This part ties a motor's shaft to its sheet-steel rotor cup and passes 110 mN·m at the worst, at up to 10,000 rpm; 20,000 are needed a year. Measured from the inner face of the cup's floor, the floor is 1.21 mm thick, flat over its middle 8.5 mm and pierced 6.5 mm (±0.0075), with 0.6 mm of free depth beyond its outer face; on the inner side a fixed tube bored 8.01 mm begins at 1.79 mm, and at 4.39 mm lies a bearing whose inner ring, 5 mm outside, must rest on the part while its shield stays free. The shaft measures 3.991 to 3.996 mm and starts at the same inner face, where a tool coming from outside the cup must be able to back it while a pinion is pressed on its far end.

Two joints pass the torque, and both can be press fits. The shaft's seat is bored 3.98 mm (±0.004), 4.39 mm deep. At 0.007 mm tight it still holds some 0.9 N·m. At 0.020 mm tight the bore's skin yields a little, so I take 42CrMo4, quenched and tempered.

The spigot is 6.52 mm, pressed into the cup, and turned in the same chucking as the bore so that the cup runs true. Its collar is then riveted out to 7.2 mm. The rivet is 0.4 mm high and stays inside the free depth. It lies a sheet's thickness away from the shaft's seat, so setting it doesn't pinch the bore.

An 8.5 mm flange bears on the cup's floor. The 7.4 mm body clears the tube by 0.3 mm, and a 5 mm nose, 0.3 mm high, touches the bearing's inner ring alone.

The shaft stops on a floor with a 2.5 mm hole, through which a pin can back it.

The part in build123d (millimetres):

```python
"""Rotor hub. Heights count from the end of the free depth outside the cup, and grow into it; the inner face of the cup's floor is at HUB_Z."""

from build123d import *

LEAD_IN = 0.3
REAR_BEARING = dict(outside=8, width=3, inner=5, face=7.1, ball=1.2, balls=9, slits=0)  # MR84ZZ
REAR_Z = 6.2  # the bearing's face, where the nose ends
CUP_T = 1.21  # the sheet, and so the floor
DISH_H = 0.6  # the floor is raised round the hub's rivet
CUP_HOLE_D = 6.5
HUB_D, HUB_T = 8.5, 1.2  # its flange
HUB_BODY_D = 7.4  # runs inside the tube
NOSE_H = 0.3  # bears on the rear inner ring alone
HUB_BORE = 3.98  # fine-bored to IT6, 0.007 to 0.02 tight on the shaft, which stops on the bore's floor
HUB_LEAD_IN = 0.15
ANVIL_HOLE_D = 2.5  # a pin backs the shaft while a pinion is pressed on
SPIGOT_D = CUP_HOLE_D + 0.02  # pressed into the cup: it centres and drives it
RIVET_D, RIVET_H, RIVET_BORE = 7.2, 0.4, 5.5  # the hub's collar as set, a sheet's thickness away from the shaft's seat
HUB_Z = DISH_H + CUP_T  # the hub's flange and the shaft's rear end


def make_hub_blank(collar_h):
    """The hub before riveting, its collar still straight."""
    bore, nose, body, rim, spigot = HUB_BORE / 2, REAR_BEARING["inner"] / 2, HUB_BODY_D / 2, HUB_D / 2, SPIGOT_D / 2
    end, flange, top = DISH_H - collar_h, HUB_Z + HUB_T, REAR_Z - NOSE_H
    with BuildPart() as hub:
        with BuildSketch(Plane.XZ):
            Polygon(
                (RIVET_BORE / 2, end), (spigot - HUB_LEAD_IN, end), (spigot, end + HUB_LEAD_IN), (spigot, HUB_Z), (rim, HUB_Z),
                (rim, flange - LEAD_IN), (rim - LEAD_IN, flange), (body, flange), (body, top - LEAD_IN), (body - LEAD_IN, top), (nose, top), (nose, REAR_Z),
                (bore + HUB_LEAD_IN, REAR_Z), (bore, REAR_Z - HUB_LEAD_IN), (bore, HUB_Z), (ANVIL_HOLE_D / 2, HUB_Z), (ANVIL_HOLE_D / 2, DISH_H), (RIVET_BORE / 2, DISH_H),
                align=None,
            )
        revolve(axis=Axis.Z)
    return hub.part


with BuildPart() as hub:
    add(make_hub_blank(RIVET_H))
    with BuildSketch(Plane.XZ) as head:
        with Locations((RIVET_BORE / 2, DISH_H - RIVET_H)):
            Rectangle((RIVET_D - RIVET_BORE) / 2, RIVET_H, align=Align.MIN)
        fillet(head.vertices().group_by(Axis.Y)[0].sort_by(Axis.X)[-1], LEAD_IN)
    revolve(axis=Axis.Z)

result = hub.part
```
